Two locking plates in a breaker's mechanism, each 5 mm thick and 28 wide at their guide studs, slide up to 12 mm, and have to run 4 mm clear of the frame plate behind them. The part wanted sits on each stud between frame and locking plate: the stud's M10 thread screws into the frame, its Ø12 shoulder starts 4 mm from the frame's face, and the locking plate's slot, 12.2 wide, runs on that shoulder. It carries only light rubbing, indoors and greased, and 1600 are needed a year.

A plain ring is enough: it fills the 4 mm behind the stud's shoulder, is clamped there, and gives the locking plate a face to slide on.

The bore of 10.2 passes the M10 thread. It has to stay well under 12, since the shoulder clamps the ring only on what lies between the two diameters. That is a strip 0.9 mm wide, or 31 mm², so the stud is tightened moderately. The outside of 22 reaches 4.9 mm past each edge of the 12.2 slot; at 12 mm the slot would slip over it, and it would carry nothing.

Free-cutting steel bar suits it: the ring is drilled, faced and parted off in one chucking, which holds thickness and squareness together. Zinc plating protects it.

The model, in CadQuery:

```python
"""Slide washer."""

import cadquery as cq

plate_y = 110
plate_t = 10
plate_out = plate_y + plate_t
slide_y = plate_out + 4.2

bore = 10.2
outside = 22
length = slide_y - plate_out - 0.2

result = cq.Workplane("XY").circle(outside / 2).circle(bore / 2).extrude(length)
```
